Please design the cross member of a welded floor track; one pattern serves both ends and the middle, 36 a year.

It joins two steel beams whose inner faces are 285 mm either side of the track's centre line. Its top must lie 80 mm above the beams' undersides, and the floor is 35 mm below those.

A cable trough, a chain end or a socket panel is held down on top, at points 155 and 185 mm right of the centre line and 35 mm before and behind the member's own middle. An earth lead lands 85 mm right, 35 mm before the middle.

At the track's ends, two upright ribs stand on top, 22 mm either side of the centre line, each with a foot 96 mm long along the track. They bring in a belt's pull of 3,500 N, along the track and 108 mm above the top.

The belt's pull both bends the member sideways and twists it, so I want a closed section. I take rectangular tube, 120 x 80 x 6 in S235, laid flat and sawn to 570 mm, the distance between the beams. With 12 mm corners its top has 96 mm of flat, just enough for the ribs' feet.

Bending is 1,750 N x 263 mm = 460 N m on 68,000 mm³, or 7 MPa. The twist is 3,500 x 148 mm = 518 N m, half to each side, and gives under 3 MPa in shear. Strength therefore doesn't set the wall.

The threads do. All five fixing points are M6, tapped straight through the top wall, and 6 mm gives them one full diameter of thread without nuts that nobody could reach inside the tube. The four trough holes are symmetrical about the middle, so the same piece fits at either end and between.

The model, in build123d:

```python
"""Cross tie. Its left end is at z = 0 and z runs to the right, across the track; y is up from the tube's middle, and x runs along the track from before to behind."""

from build123d import *

BEAM_W = 80
BEAM_H = 120
BEAM_X = 325
TIE_L, TIE_T, TIE_R = 2 * BEAM_X - BEAM_W, 6, 12  # the wall takes M6 threads
TIE_SCREW_Y, TIE_EARTH_X = 35, 85
CHAIN_SCREW_X = 15
TRAVEL_CHAIN_X = 170
X, Y, Z = Vector(1, 0, 0), Vector(0, 1, 0), Vector(0, 0, 1)
UNDER = (Align.CENTER, Align.CENTER, Align.MAX)


def face(x, y, z, up=Z, along=None):
    """The plane through a point that looks toward up."""
    return Plane((x, y, z), x_dir=(Y if abs(up.X) > 0.9 else X) if along is None else along, z_dir=up)


def grid(dx, dy, x=0, y=0):
    return [(x + i * dx, y + j * dy) for i in (-1, 1) for j in (-1, 1)]


def drill(plane, spots, d, depth):
    with Locations(*[plane.location * Pos(*spot) for spot in spots]):
        Cylinder(d / 2, depth, align=UNDER, mode=Mode.SUBTRACT)


with BuildPart() as part:
    with BuildSketch():
        RectangleRounded(BEAM_H, BEAM_W, TIE_R)
        RectangleRounded(BEAM_H - 2 * TIE_T, BEAM_W - 2 * TIE_T, TIE_R - TIE_T, mode=Mode.SUBTRACT)
    extrude(amount=TIE_L)
    drill(face(0, BEAM_W / 2, TIE_L / 2 + TRAVEL_CHAIN_X, Y), grid(TIE_SCREW_Y, CHAIN_SCREW_X), 6, TIE_T)
    drill(face(0, BEAM_W / 2, TIE_L / 2 + TIE_EARTH_X, Y), [(-TIE_SCREW_Y, 0)], 6, TIE_T)

result = part.part
```
